A drone's power button sits in the end of its battery, where a thumb also pushes the battery home. This part passes the finger's press on to a switch inside. Datum, in mm: the inner face of the battery's end wall, z outward.

- End wall: 1.2 thick, with a hole 6.2 across. A guard ring round the hole stands 0.5 higher.
- Switch: plunger 1.5 across, its tip at z −3.0, travel 0.15.
- Tolerances of wall and board must never hold the switch down.
- The button must not fall out, and must not be pressed by the thumb that pushes the battery in.
- It lies close to lithium cells.
- 30,000 a year.

The switch moves only 0.15 mm, less than the parts round it may vary. I therefore let the stem end 0.25 mm short of the plunger. The button has that much free play, and the whole press is 0.4 mm.

The head is 5.9 mm across, which leaves 0.15 mm all round in the hole. It ends 0.1 mm below the wall's outer face, and so 0.6 mm below the guard ring: a fingertip reaches it, but a flat thumb rests on the ring.

A flange, 7.6 mm across and 1 mm thick, stays behind the wall and keeps the button in. The stem is 2.6 mm across, wider than the plunger, so it still meets it when the button sits off centre.

It is a round injection moulding, parted at the flange, in the flame-retardant ABS that suits a part this near the cells.

The model, in CadQuery:

```python
"""Battery button."""

import cadquery as cq

PACK_Y = (-30.0, 52.7)
CAP_Y = 59.5
BUTTON_SUNK = 0.1
SWITCH_H = 1.6
BUTTON_GAP = 0.25
BOARD_T = 1.0
PACK_BOARD_Y = PACK_Y[1]


stem, top = PACK_BOARD_Y + BOARD_T + SWITCH_H + BUTTON_GAP - (CAP_Y - 1.2), 1.2 - BUTTON_SUNK
button = (
    cq.Workplane("XZ")
    .polyline([(0, stem), (1.3, stem), (1.3, -1.0), (3.8, -1.0), (3.8, 0), (2.95, 0), (2.95, top - 0.3), (2.6, top), (0, top)])
    .close()
    .revolve(360, (0, 0, 0), (0, 1, 0))
)

result = button
```
